The moulded plastic lid of a laboratory analyzer has a window. Its pane lies inside the lid against a strip of foam tape and needs holding there for good, even if the tape lets go.

Datum: the centre of the window opening, seen from inside; +y toward the lid's hinge.
- Opening 656 × 186 mm, corners 12 mm; it must stay clear.
- The pane overlaps the opening by 7.5 mm all round, is 6 mm thick and weighs about 1 kg.
- Sixteen bosses, 8 mm across, for 3.5 mm tapping screws, their ends level with the pane's inner face: x 0, ±160 and ±320 at y ±107; x ±342 at y +37 and −38; x ±360 at y −103.
- The plastic lid grows with heat about 0.08 mm per metre and kelvin, and mouldings scatter in size.
- The lid swings through 62° and is sometimes dropped shut. Visible when open; wiped with disinfectant.
- 600 a year.

Pane and bosses end at one level, so a flat sheet can bear on both. I cut a single frame from 1.52 mm stainless steel 304, which needs no coating against disinfectant.

Its opening equals the window's, so nothing shows from straight in front; at a slant, a few millimetres of steel show through the pane at the far edge. The rim is 20 mm wide: it covers the pane's 7.5 mm overlap and reaches 6 mm past the screw line. Along the lower edge it widens to 740 mm to take the two outermost screws.

The pane weighs 10 N, under 1 N a screw. Sixteen screws are there to press a long, thin rim evenly.

The holes are slots, 7 × 4.3 mm, all lying parallel to the frame's long sides. Over the 720 mm between the end screws, 20 K moves the lid (0.08 − 0.017) × 0.72 × 20 = 0.9 mm against the steel, about 0.45 mm at each end. The slots allow 1.75 mm each way, which leaves the rest for the moulding's scatter.

Laser cutting makes outline, window and slots in one go, with no fold.

The model, in CadQuery:

```python
"""Window frame. Holds the pane against its seal; the pane has 2.4 mm of room all round between the bosses.

x = 0 is the lid's middle and y = 0 the hinge's axis, so the window's centre lies at (-22, -152).
+y points to the hinge and +z to the pane: the plan is drawn as seen from outside.
"""

import cadquery as cq

THIN = 1.52
MID = -22  # x of the window's centre
WINDOW_HALF = 328
WINDOW_U = (59, 245)
WINDOW_BOLT = 14
FRAME_LUG = 22
BOSS_SLOT = (7, 4.3)


def pane(x0, x1, y0, y1, r):
    return (
        cq.Workplane("XY")
        .center((x0 + x1) / 2, (y0 + y1) / 2)
        .rect(x1 - x0, y1 - y0)
        .extrude(THIN)
        .edges("|Z")
        .fillet(r)
    )


WINDOW_BOLTS = [(MID + k * 160, -u) for k in range(-2, 3) for u in (WINDOW_U[0] - WINDOW_BOLT, WINDOW_U[1] + WINDOW_BOLT)]
WINDOW_BOLTS += [(MID + side * (WINDOW_HALF + WINDOW_BOLT), -u) for side in (-1, 1) for u in (115, 190)]
WINDOW_BOLTS += [(MID + side * (WINDOW_HALF + WINDOW_BOLT + FRAME_LUG - 4), -WINDOW_U[1] - WINDOW_BOLT + 4) for side in (-1, 1)]


def window_plan(margin=0, r=12):
    return pane(MID - WINDOW_HALF - margin, MID + WINDOW_HALF + margin, -WINDOW_U[1] - margin, -WINDOW_U[0] + margin, r)


boss_slots = cq.Workplane("XY").pushPoints(WINDOW_BOLTS).slot2D(*BOSS_SLOT).extrude(THIN)

rim = WINDOW_BOLT + 6
frame = (
    window_plan(rim, 10)
    .union(pane(MID - WINDOW_HALF - rim - FRAME_LUG, MID + WINDOW_HALF + rim + FRAME_LUG, -WINDOW_U[1] - rim, -WINDOW_U[1], 8))
    .cut(window_plan())
    .cut(boss_slots)
)

result = frame
```
